- Upper edge cover of a cloth-cutting machine, front half of the left side. Cloth and forearms slide over it.
- Datum: machine centreline (outward), front of the side panels (backward), floor (up).
- Carrier: a rail with its inner face at 1102 mm and top at 926 mm, with M5 threads in that face at height 911, at 280, 790, 1320 and 1850 mm back.
- Below: a side panel with its face at 1150 mm, and a recessed strip at 1138 mm that ends at height 865. From 185 mm forward to about 30 mm, the top edges of both slope down at 15°.
- A gantry's hood passes at height 940.
- Ahead of 185 mm, a 1.2 mm top plate slopes down at 15° from height 930 and is level from -25 to -45 mm. It is welded on.
- An end panel, its front at -45 mm, reaches 960 mm out.
- The rear half starts at 1906.5 mm.
- 60 a year.

Behind the slope the band is one folded section in 1.2 mm DC01: a 20 mm lip under its lower edge at 852 mm, a face 78 mm high, a top at 930 mm, and a 30 mm flange down the rail's inner face. The four screws go through that flange, so none shows from outside. The face stands 10 mm outside the panel. Long folds have a 4 mm inner radius, kind to cloth and arms.

Ahead of 185 mm no fold can follow the slope. There the laser cuts the wall to the sloping line, low enough for the top plate to lie flush, and a 2 mm slit parts it from the folds. The wall then bends round the front corner at 20 mm outside radius, and ends 1 mm from the end panel.

Open edges are broken by 0.3 mm by hand before folding and coating; those under the weld stay square.

The part in CadQuery (millimetres):

```python
"""Left front band."""

import math
import cadquery as cq

CLEAR = {3: 3.4, 4: 4.5, 5: 5.5, 6: 6.6, 8: 9, 10: 11, 14: 15.5, 16: 18}
SKIN, FOLD_R, RELIEF = 1.2, 4, 2  # thickness, inner radius of the long folds, and the slit beside them
HAND_BREAK = 0.3  # cut edges that lie open to the touch are broken so much at the bench, before coating
HALF = 1150
BAND_Z = 852
TOP = 930
SEAM_Y, SEAM_GAP = 1905, 3
BAND_X, BAND_R, OVERHANG = 1160, 20, 45
REVEAL = 12
KINK_Y, NOSE_ANGLE = 185, 15  # band, strip and panel slope down toward the front
END_X = 960
CREASE_Z = 420
COVER_SCREWS_Y = (280, 790, 1320, 1850, 1960, 2460, 3020, 3580)
LIGHT = 30  # the tube that carries the covers
POST_X = 1102
POST_TOP = 896
SLOT_X = POST_X - SKIN
BAND_SCREW_Z = POST_TOP + LIGHT / 2


def cut_edges(sheet, t):
    """The edges where a sheet's two faces meet its cuts, but for the roots of its relief slits."""
    cuts = sheet.faces().filter(lambda f: any(round(e.Length(), 2) == t for e in f.Edges()))
    return cuts.edges().filter(lambda e: round(e.Length(), 2) not in (t, RELIEF))


def drop(y):
    """How far the covers' edges have sunk at y."""
    return (KINK_Y - y) * math.tan(math.radians(NOSE_ANGLE))


FRONT_END = SEAM_Y - SEAM_GAP / 2
FRONT_SCREWS_Y = [y for y in COVER_SCREWS_Y if y < SEAM_Y]
BEND = FOLD_R + SKIN  # what a right-angled bend takes off a face
REVEAL_X = HALF - REVEAL
RETURN_X = END_X + 1
LAND_Y = BAND_R - OVERHANG  # the nose is level over the band's round corner


def make_right_front_band(edge=HAND_BREAK):
    # the wall, with its return round the front corner
    wall = (
        cq.Workplane("XY", origin=(0, 0, CREASE_Z))
        .moveTo(RETURN_X, -OVERHANG)
        .lineTo(BAND_X - BAND_R, -OVERHANG)
        .tangentArcPoint((BAND_X, LAND_Y), relative=False)
        .lineTo(BAND_X, FRONT_END)
        .lineTo(BAND_X - SKIN, FRONT_END)
        .lineTo(BAND_X - SKIN, LAND_Y)
        .tangentArcPoint((BAND_X - BAND_R, SKIN - OVERHANG), relative=False)
        .lineTo(RETURN_X, SKIN - OVERHANG)
        .close()
        .extrude(TOP - CREASE_Z)
    )

    # its side view: sloped at the nose, and cut back behind the kink, where its edges are folded
    front = -OVERHANG - 1
    nose_top = TOP - SKIN / math.cos(math.radians(NOSE_ANGLE))
    side_view = (
        cq.Workplane("YZ", origin=(END_X, 0, 0))
        .polyline([
            (front, BAND_Z - drop(LAND_Y)),
            (LAND_Y, BAND_Z - drop(LAND_Y)),
            (KINK_Y, BAND_Z),
            (KINK_Y, BAND_Z + BEND),
            (SEAM_Y, BAND_Z + BEND),
            (SEAM_Y, TOP - BEND),
            (KINK_Y, TOP - BEND),
            (KINK_Y, nose_top),
            (LAND_Y, nose_top - drop(LAND_Y)),
            (front, nose_top - drop(LAND_Y)),
        ])
        .close()
        .extrude(BAND_X + 1 - END_X)
    )

    # the long folds
    folds = (
        cq.Workplane("XZ", origin=(0, FRONT_END, 0))
        .moveTo(REVEAL_X + 2, BAND_Z)
        .lineTo(BAND_X - BEND, BAND_Z)
        .tangentArcPoint((BEND, BEND))
        .lineTo(BAND_X, TOP - BEND)
        .tangentArcPoint((-BEND, BEND))
        .lineTo(SLOT_X + BEND, TOP)
        .tangentArcPoint((-BEND, -BEND))
        .lineTo(SLOT_X, TOP - LIGHT)
        .lineTo(SLOT_X + SKIN, TOP - LIGHT)
        .lineTo(SLOT_X + SKIN, TOP - BEND)
        .tangentArcPoint((FOLD_R, FOLD_R))
        .lineTo(BAND_X - BEND, TOP - SKIN)
        .tangentArcPoint((FOLD_R, -FOLD_R))
        .lineTo(BAND_X - SKIN, BAND_Z + BEND)
        .tangentArcPoint((-FOLD_R, -FOLD_R))
        .lineTo(REVEAL_X + 2, BAND_Z + SKIN)
        .close()
        .extrude(FRONT_END - KINK_Y - RELIEF)
    )

    screw_holes = (
        cq.Workplane("YZ", origin=(SLOT_X, 0, 0))
        .pushPoints([(y, BAND_SCREW_Z) for y in FRONT_SCREWS_Y])
        .circle(CLEAR[5] / 2)
        .extrude(SKIN)
    )

    band = wall.intersect(side_view).union(folds).cut(screw_holes)

    def covered(at):  # by the nose plate
        return at.y < KINK_Y + 1 and at.z > BAND_Z + BEND

    return cut_edges(band, SKIN).filter(lambda e: not covered(e.Center())).chamfer(edge)


right = make_right_front_band()

result = right.mirror("YZ")
```
